- The moving front half of a round robot vacuum's rim. It meets furniture first and passes the knock to switches.
- Datum: robot's centre and top face; angles from the nose, z toward the floor.
- Outside: radius 160, in line with the body. It moves 3.5 mm back and 2.7 mm to each side.
- Body behind it: a wall of radius 149.2. On top, the shell has a step at z 2.6, inward to radius 142.7.
- Near the lower edge the body stands out further: three sensor lugs 30.8 mm wide at 0° and ±52.3°, to radius 153.6 from z 52.3 down; four keepers 12 mm wide at ±24° and ±66°, to radius 154.2, z 53 to 55; two small V-shaped stops at about ±81°, to radius 153.7, z 52.3 to 55.
- Ends: the body's full rim starts 2.8 mm behind the centre line, at a seam that runs 0.6 mm forward for each mm inward. The bumper ends its travel ahead of that.
- Lower strip: screwed on at z 55.3 by six 2.2 mm screws at radius 156.8, at ±9.8°, ±44.2° and ±83.8°.
- Infrared sensors look out at −40°, 0° and 40°, z 14, through a dark window 1.2 mm thick that is glued on flush: x ±125, z 8 to 20.
- Two springs push from inside at about ±16°, with 7 N in all at the stop.
- Knocks: 2.85 kg at 0.3 m/s.
- 100,000 a year; visible, colour right through.

A knock of ½ × 2.85 × 0.3² = 0.13 J many times a day asks for a tough, slightly springy band. ABS gives that, with a finish that needs no paint.

The band is 2.2 mm thick from z 0.6 to 55.3. At the top a flange 1.8 mm thick turns inward to radius 146.5. It stiffens the half ring and hides the gap to the body. It slides over the shell's step with 0.2 mm below it and 3.8 mm behind it, just more than the travel.

Six short bosses merge with the wall, so the strip's screws bite near the lower edge without fouling the body. Each ends at z 47, which leaves 1.8 mm over its 6.5 mm hole; a lifter in the mould forms the space above it. Bosses of the full height would do without lifters, but each would make the wall 5.4 mm thick, against 2.2 mm beside it, and leave a sink streak down the visible face. The two at ±44.2° would also cross the outer sensors' openings, where only a sliver 1.2 mm thick would be left of them. In a short boss the hole leaves 2.3 mm of wall in front of it, and only the 1.8 mm end is solid.

The window's recess is 1.2 mm deep, which leaves 1 mm of wall behind the pane to glue to. Openings of 19 × 8 mm pierce that wall at the three sensors. The recess and the openings would lock in a plain two-part mould, so slides form them.

The model, in CadQuery:

```python
"""Bumper."""

from math import cos, radians, sin, tan
import cadquery as cq

DRAFT = 0.6
SHUT_OFF = 3  # the lean, in degrees, of the ends of the window's recess
PILOT = 1.75
BODY_R = 160
FLAT_R = 137.5
SKIRT = 2.2
SEAM_Y, SEAM_SLANT = -2.8, 0.6  # where the body ends behind the bumper
BUMPER_TRAVEL = 3.5
BUMPER_Z = (0.6, 55.3)
FLANGE_R = 146.5
BUMPER_SCREWS = (9.8, 44.2, 83.8)
BUMPER_SCREW_R = 156.8
WINDOW_Z = (8, 20)
WINDOW_X = 125
EYE_ANGLES = (-40, 0, 40)


def sides(places):
    return [(side * x, y) for side in (-1, 1) for x, y in places]


def polar(r, angle, centre=(0, 0)):
    return centre[0] + r * cos(radians(angle)), centre[1] + r * sin(radians(angle))


def behind(y):
    """All that lies behind the slanted seam between body and bumper, which meets the rim at y."""
    far, near = BODY_R + 30, FLAT_R - 10
    at = lambda x: y + SEAM_SLANT * (BODY_R - x)
    return [(-far, -far), (far, -far), (far, at(far)), (near, at(near)), (-near, at(near)), (-far, at(far))]


BUMPER_HOLES = sides([polar(BUMPER_SCREW_R, 90 - angle) for angle in BUMPER_SCREWS])

top, edge = BUMPER_Z
floor = top + 1.8
lean = tan(radians(DRAFT))
bevel = (2.4 - (edge - top) * lean) / (1 - lean)  # height of the 45 degree bevel round the top

# The skirt and its flange, as a full ring
bumper = (
    cq.Workplane("XZ")
    .polyline(
        [
            (FLANGE_R, top),
            (BODY_R - 2.4, top),
            (BODY_R - 2.4 + bevel, top + bevel),
            (BODY_R, edge),
            (BODY_R - SKIRT, edge),
            (BODY_R - SKIRT - (edge - floor) * lean, floor),
            (FLANGE_R, floor),
        ]
    )
    .close()
    .revolve(360, (0, 0, 0), (0, 1, 0))
)
bumper = (
    bumper.edges("%CIRCLE")
    .filter(lambda e: abs(e.Center().z - floor) < 0.01 and e.radius() > FLANGE_R + 1)
    .fillet(SKIRT / 2)
)

# The seam with the body
body_side = (
    cq.Workplane("XY", origin=(0, 0, edge))
    .polyline(behind(SEAM_Y + BUMPER_TRAVEL))
    .close()
    .extrude(-(edge + 1), taper=-DRAFT)
)
bumper = bumper.cut(body_side)

# Screw bosses
bosses = (
    cq.Workplane("XY", origin=(0, 0, edge))
    .pushPoints(BUMPER_HOLES)
    .circle(4.4 / 2)
    .extrude(-8.3, taper=-DRAFT)
)
bumper = bumper.union(bosses)  # they end just over their holes, lest the visible face sink; lifters form the space above

# The window's recess, 1.2 deep in the skirt
skin = cq.Workplane("XY", origin=(0, 0, edge)).circle(BODY_R - 1.2).extrude(-(edge + 1), taper=DRAFT)
window_recess = (
    cq.Workplane("XY", origin=(0, 130, WINDOW_Z[1]))
    .rect(2 * WINDOW_X, 140)
    .extrude(WINDOW_Z[0] - WINDOW_Z[1], taper=SHUT_OFF)
    .cut(skin)
)
bumper = bumper.cut(window_recess)

# Eye holes
eye_holes = (
    cq.Workplane("XZ", origin=(0, 60, 0))
    .pushPoints([(BODY_R * sin(radians(angle)), sum(WINDOW_Z) / 2) for angle in EYE_ANGLES])
    .rect(19, 8)
    .extrude(-140)
    .edges("|Y")
    .fillet(2)
)
bumper = bumper.cut(eye_holes)

# Pilot holes
pilots = (
    cq.Workplane("XY", origin=(0, 0, edge))
    .pushPoints(BUMPER_HOLES)
    .circle(PILOT / 2)
    .extrude(-6.5)
)
bumper = bumper.cut(pilots)

result = bumper
```
